This body carries a cabinet heater's parts and gives 10 W to still air at 20 °C, rising no more than 70 K, within 60 x 30 mm and 60 mm of height. From the centre of its section, it must clamp a central pack 3.4 x 12.3 mm with a flat spring beside it, 0.63 mm high when free and 0.35 mm in use, both slid in from an end; at each end it takes four cap pegs, 2.84 mm over the corners and 7.7 mm deep, at ±2.85 and ±9.0 mm, and at one end an M2.5 x 6 earth screw 4.1 mm off centre, its stack of lug, washer and head 3.25 mm high and below the end face. One narrow side takes a 50 x 9 mm label, and the other a clip strip 20 x 0.25 mm under a central 4 mm blind rivet of 3 to 5 mm grip, and beside the strip it bears on the lips of a 35 mm rail, which the clip holds; 40,000 are needed a year.

One constant section does nearly everything, so I extrude it in 6063 and saw it to 52 mm. Two ducts, 21.2 mm across and 14.4 and 16.0 mm wide, with three fins each, bring the surface to about 170 cm². At 10 W/m²K that is a 59 K rise.

The slot is extruded at 4.35 mm, so pack and spring enter with 0.3 mm to spare. It is then pressed to 3.75 mm. V folds 1.0 mm thick, above and below, yield to allow this.

Four 2.6 mm ports beside the folds grip the pegs' corners. At the rivet the wall is thickened to 3.2 mm from seat to duct, which makes the grip 3.45 mm with the clip. The clip's seat is 20.4 mm wide between two beads, which stop the clip turning, so one rivet is enough. A counterbore 3.5 mm deep leaves the earth screw's head 0.25 mm below the end.

The part in CadQuery (millimetres):

```python
"""Body. As pressed shut on the heating pack."""

from math import cos, radians, sin, sqrt, tan
import cadquery as cq

WIDTH, HEIGHT, LENGTH, CORNER_R = 50, 25, 52, 1.5
GROOVE_W, GROOVE_DEPTH, GROOVE_FIRST, GROOVE_PITCH, GROOVES = 1.2, 0.45, 8, 3.7, 5
SIDE_DEPTH, SIDE_GROOVES, RECESS_W = 0.3, (-10.1, -7.2, 7.2, 10.1), 9.6
SEAT_W, SEAT_DEPTH, BEAD_R = 20.4, 1.4, 0.6  # the clip lies sunk between two beads, on which the rail bears
RELIEF_W, RELIEF_DEPTH, RELIEF_PITCH, GUIDE = 4.8, 0.3, 5.6, 0.3  # a line along the seat centres the drill
DUCT_H, DUCT_R, CORE_X, LABEL_WALL_X, CLIP_WALL_X = 21.2, 1.2, 7.4, 23.4, 21.8
LAND_X, LAND_W, HOLE_D = 20.4, 9, 4.1  # the wall is thickened for the rivet
FIN_L, FIN_T, FIN_R, FIN_PITCH, LOBE_D, LOBE_PITCH = 3.6, 1.6, 0.8, 5.7, 1.1, 1.3
TOOTH, TOOTH_PITCH = 0.18, 0.7
V_DEPTH, V_ANGLE, V_R = 2.5, 30, 0.6
FOLD_T, PORT_D, PORT_X, NECK_W, NECK_Z = 1, 2.6, 2.85, 2.5, 6.8  # V folds that yield well before the duct walls, and four keyhole ports for the pegs
CHIP_T = 2.5
FRAME_W = 12
PLAY = 0.2
PLATE_T = 0.3
WRAP_T = 0.15
WRAP_R = 0.3
WAVE_T = 0.3
WAVE_GAP = 0.05
PLATE_X = CHIP_T / 2 + PLATE_T
PACK_T = 2 * (PLATE_X + WRAP_T)
SLOT_W, SLOT_H, SLOT_R = PACK_T + WAVE_T + WAVE_GAP, FRAME_W + 2 * (WRAP_T + PLAY), WRAP_R + WRAP_T
SLOPE = tan(radians(V_ANGLE))
FOLD_Z = HEIGHT / 2 - V_DEPTH - FOLD_T / cos(radians(V_ANGLE))
PORT_Z = FOLD_Z + PORT_X * SLOPE - PORT_D / 2 / cos(radians(V_ANGLE))
EARTH_X, SINK_D, SINK_DEPTH, THREAD_DEPTH, DRILL_DEPTH = 4.1, 5.2, 3.5, 6.5, 8
SCREW_D = 2.5
SCREW_PITCH = 0.45
CAP_W = 10
CLIP_T = 0.25
SEAT_X = WIDTH / 2 - SEAT_DEPTH
GRIP = SEAT_X + CLIP_T - LAND_X


def section():
    """The back end of the body, from which all profiles run its full length."""
    return cq.Workplane("XZ", origin=(0, LENGTH / 2, 0))


def v_notches():
    apex = HEIGHT / 2 - V_DEPTH
    return (
        section()
        .polyline([(0, apex), (CAP_W, apex + CAP_W * SLOPE), (-CAP_W, apex + CAP_W * SLOPE)])
        .close()
        .extrude(LENGTH)
        .edges("<Z")
        .fillet(V_R)
        .mirror("XY", union=True)
    )


def chamber():
    """A slot that closes round the pack, with a neck and two ports under each V fold."""
    mouth = PORT_X - PORT_D / 2 * sin(radians(V_ANGLE))
    shoulder = FOLD_Z + mouth * SLOPE
    slot = section().rect(SLOT_W, SLOT_H).extrude(LENGTH).edges("|Y").fillet(SLOT_R)
    return (
        section()
        .moveTo(0, 0)
        .lineTo(NECK_W / 2, 0)
        .lineTo(NECK_W / 2, NECK_Z)
        .lineTo(mouth, 2 * PORT_Z - shoulder)
        .threePointArc((PORT_X + PORT_D / 2, PORT_Z), (mouth, shoulder))
        .lineTo(0, FOLD_Z)
        .close()
        .extrude(LENGTH)
        .mirror("YZ", union=True)
        .mirror("XY", union=True)
        .union(slot)
    )


def tooth_count(edge):
    """Teeth on a duct wall; the core's wall below the lowest fin has one fewer."""
    middle = edge.Center()
    below_fins = abs(middle.x - CORE_X) < 0.01 and middle.y < -FIN_PITCH - FIN_T
    count = int(edge.Length() / TOOTH_PITCH + 1e-6)
    return count - 1 if below_fins else count


def duct(wall_x, thickened=False):
    """An air duct with three lobed fins on the core's side; walls and fins are serrated."""
    lobe_x, ramp = CORE_X + FIN_L - LOBE_D / 2, wall_x - LAND_X
    fin_l, fin_zs = FIN_L - LOBE_D / 4, (-FIN_PITCH, 0, FIN_PITCH)
    roots = cq.selectors.BoxSelector(
        (CORE_X - 0.1, -FIN_PITCH - FIN_T, -1), (CORE_X + 0.1, FIN_PITCH + FIN_T, 1)
    )
    air = (
        cq.Sketch()
        .rect(wall_x - CORE_X, DUCT_H)
        .vertices()
        .fillet(DUCT_R)
        .reset()
        .moved(cq.Location(cq.Vector((wall_x + CORE_X) / 2, 0, 0)))
        .push([(CORE_X + fin_l / 2, z) for z in fin_zs])
        .rect(fin_l, FIN_T, mode="s")
        .reset()
        .clean()
        .vertices(roots)
        .fillet(FIN_R)
        .reset()
        .push([(lobe_x, z + side * LOBE_PITCH / 2) for z in fin_zs for side in (-1, 1)])
        .circle(LOBE_D / 2, mode="s")
        .reset()
        .clean()
    )
    if thickened:
        land = [(wall_x, LAND_W / 2), (LAND_X, LAND_W / 2 - ramp), (LAND_X, ramp - LAND_W / 2), (wall_x, -LAND_W / 2)]
        air = air.polygon(land + land[:1], mode="s").reset().clean()
    walls = [(edge, tooth_count(edge)) for edge in air.edges("%LINE").vals() if edge.Length() > FIN_T]
    air = (
        air.reset()
        .push([edge.positionAt((k + 0.5) / count) for edge, count in walls for k in range(count)])
        .rect(TOOTH * sqrt(2), TOOTH * sqrt(2), 45)
        .reset()
        .clean()
    )
    return section().placeSketch(air).extrude(LENGTH)


# block with the clip's seat and its beads
body = (
    section()
    .rect(WIDTH, HEIGHT)
    .extrude(LENGTH)
    .edges("|Y")
    .fillet(CORNER_R)
    .cut(section().center(SEAT_X + SEAT_DEPTH / 2, 0).rect(SEAT_DEPTH, SEAT_W).extrude(LENGTH))
    .edges(
        cq.selectors.BoxSelector(
            (WIDTH / 2 - 0.1, -LENGTH, -SEAT_W / 2 - 0.1), (WIDTH / 2 + 0.1, LENGTH, SEAT_W / 2 + 0.1)
        )
    )
    .fillet(BEAD_R)
)

# grooves, label recess and seat reliefs
grooves = (
    section()
    .pushPoints(
        [
            (side * (GROOVE_FIRST + k * GROOVE_PITCH), z)
            for side in (-1, 1)
            for k in range(GROOVES)
            for z in (-HEIGHT / 2, HEIGHT / 2)
        ]
    )
    .slot2D(GROOVE_W, 2 * GROOVE_DEPTH)
    .extrude(LENGTH)
)
side_grooves = (
    section()
    .pushPoints([(-WIDTH / 2, z) for z in SIDE_GROOVES])
    .slot2D(GROOVE_W, 2 * SIDE_DEPTH, 90)
    .extrude(LENGTH)
)
recess = section().center(-WIDTH / 2, 0).slot2D(RECESS_W, 2 * SIDE_DEPTH, 90).extrude(LENGTH)
reliefs = (
    section()
    .pushPoints([(SEAT_X, z) for z in (-RELIEF_PITCH, 0, RELIEF_PITCH)])
    .slot2D(RELIEF_W, 2 * RELIEF_DEPTH, 90)
    .extrude(LENGTH)
)
guide = section().center(SEAT_X - RELIEF_DEPTH, 0).polygon(4, 2 * GUIDE).extrude(LENGTH)

# rivet hole and earth screw hole
rivet_hole = cq.Workplane("YZ", origin=(SEAT_X, 0, 0)).circle(HOLE_D / 2).extrude(-GRIP)
earth_hole = (
    cq.Workplane("XZ", origin=(EARTH_X, LENGTH / 2, 0))
    .circle(SINK_D / 2)
    .extrude(SINK_DEPTH)
    .moveTo(0, 0)
    .circle(SCREW_D / 2)
    .extrude(SINK_DEPTH + THREAD_DEPTH)
    .moveTo(0, 0)
    .circle((SCREW_D - SCREW_PITCH) / 2)
    .extrude(SINK_DEPTH + DRILL_DEPTH)
)

result = (
    body.cut(v_notches())
    .cut(chamber())
    .cut(duct(CLIP_WALL_X, thickened=True))
    .cut(duct(LABEL_WALL_X).rotate((0, 0, 0), (0, 1, 0), 180))
    .cut(grooves)
    .cut(recess)
    .cut(side_grooves)
    .cut(reliefs)
    .cut(guide)
    .cut(rivet_hole)
    .cut(earth_hole)
)
```
